- One of two equal side plates of a manipulator's first arm section, 104 mm apart.
- Datum: shoulder pivot; x to the rear, z along the arm.
- At (0, 0): a 70 mm boss that passes through both plates.
- At (0, 520): elbow pin, 40 mm, locked by a plate on two M8 screws at (±16, 493).
- At (116, 578): cylinder pin, 30 mm, with an M6 locking screw at (104, 545).
- Cover posts with 10 mm spigots at (−20, 416), (−20, 347), (−28, 199) and (12, 199).
- Two 1 t shackles, one in each plate at (55, 565), lift the 650 kg machine level.
- The cylinder pushes 50 kN. The pair then bends with 4 kNm at z = 340.
- 40 a year.

Boss, pins, posts and shackle all meet this plate in holes, so it is a flat laser-cut piece of S355, 10 mm thick. Pin holes are bored in line after welding, and screw holes are tapped.

The outline wraps each load point: 50 mm radius round the boss, 52 round the elbow pin and 36 round the cylinder pin. There each plate takes 25 kN, or 25,000 / (30 × 10) = 83 MPa in bearing, with 21 mm of steel round the hole.

Between the pivots the rear edge curves in to x = 60, which leaves the plate 111 mm wide at z = 340. Two plates of that width bend with 4 kNm / 41 cm³ = 98 MPa.

The boss hole is 70.3 mm and the post holes 10.3 mm, so the parts slip in and locate themselves for welding. The shackle hole is 16 mm.

The part in CadQuery (millimetres):

```python
"""Boom side, drawn flat: the brief's z is y here, and the thickness runs along z."""

import math
import cadquery as cq

BOOM_LENGTH = 520
WELD_PLAY = 0.3  # a boss or spigot in its cut hole
BUSHES = {40: (48, 60, 4, 35, 70), 35: (42, 54, 4, 28, 62), 25: (31, 40, 3, 20, 45)}
FLAG_OFF = 20
FLAG_ANGLE = {"nose": 40, "shoulder foot": -90, "boom eye": -110, "root eye": 50, "offset foot": 75, "root tie": -75, "head tie": -105, "beam eye": 55,
              "head foot": 60, "jib eye": 90, "rocker pin": -60, "wrist pin": -20, "wrist foot": -95, "wrist eye": -125, "rocker tip": -70, "rocker eye": 165}
KEEPER = (56, 22)
KEEPER_BOLTS = 32
KEEPER_BITE = 4
POST_SPIGOT = 10
BOOM_T = 10
BOOM_EYE = (116, 578)  # the shoulder cylinder's rod
BOOM_SIDE = [(0, 0, 50), (160, 340, -100), (*BOOM_EYE, 36), (0, BOOM_LENGTH, 52)]
BOOM_COVER_SCREWS = [(-20, 416), (-20, 347), (-28, 199), (12, 199)]
LIFT_HOLE, LIFT_AT = 16, (55, 565)  # for shackles of 1 t


def outline(nodes):
    """A closed wire of the tangents that run from one corner or arc to the next."""
    nodes = [(*n, 0)[:3] for n in nodes]
    runs = []
    for (ax, ay, ar), (bx, by, br) in zip(nodes, nodes[1:] + nodes[:1]):
        a = math.atan2(by - ay, bx - ax) - math.asin((br - ar) / math.hypot(bx - ax, by - ay))
        right = cq.Vector(math.sin(a), -math.cos(a))
        runs.append((cq.Vector(ax, ay) + right * ar, cq.Vector(bx, by) + right * br))
    start = runs[0][0]
    wire = cq.Workplane("XY").moveTo(start.x, start.y)
    for (_, end), (onward, _) in zip(runs, runs[1:] + runs[:1]):
        wire = wire.lineTo(end.x, end.y)
        if (onward - end).Length > 1e-6:
            wire = wire.tangentArcPoint((onward.x, onward.y), relative=False)
    return wire.close()


def turned(x, z, angle):
    c, s = math.cos(math.radians(angle)), math.sin(math.radians(angle))
    return x * c - z * s, x * s + z * c


def keeper_off(pin):
    return pin / 2 - KEEPER_BITE + KEEPER[1] / 2


def keeper_holes(at, pin, angle):
    """The two tapped holes of the keeper plate that lies at this angle from its pin."""
    return [tuple(p + q for p, q in zip(at, turned(keeper_off(pin), s * KEEPER_BOLTS / 2, angle))) for s in (-1, 1)]


def flag_hole(at, pin, key):
    """The tapped hole for the flag of the headed pin at this place."""
    return tuple(p + q for p, q in zip(at, turned(pin / 2 + FLAG_OFF, 0, FLAG_ANGLE[key])))


KEEPER_ANGLE = {"shoulder": -60, "elbow": -90, "root": 0, "head": 180, "jib": 0}


def boss_hole(pin):
    return BUSHES[pin][4] + WELD_PLAY


side = (
    outline(BOOM_SIDE)
    .pushPoints([(0, 0)]).circle(boss_hole(40) / 2)
    .pushPoints([(0, BOOM_LENGTH)]).circle(40 / 2)
    .pushPoints([BOOM_EYE]).circle(30 / 2)
    .pushPoints(keeper_holes((0, BOOM_LENGTH), 40, KEEPER_ANGLE["elbow"])).circle(8 / 2)
    .pushPoints([flag_hole(BOOM_EYE, 30, "boom eye")]).circle(6 / 2)
    .pushPoints([LIFT_AT]).circle(LIFT_HOLE / 2)
    .pushPoints(BOOM_COVER_SCREWS).circle((POST_SPIGOT + WELD_PLAY) / 2)
    .extrude(BOOM_T)
)

result = side
```
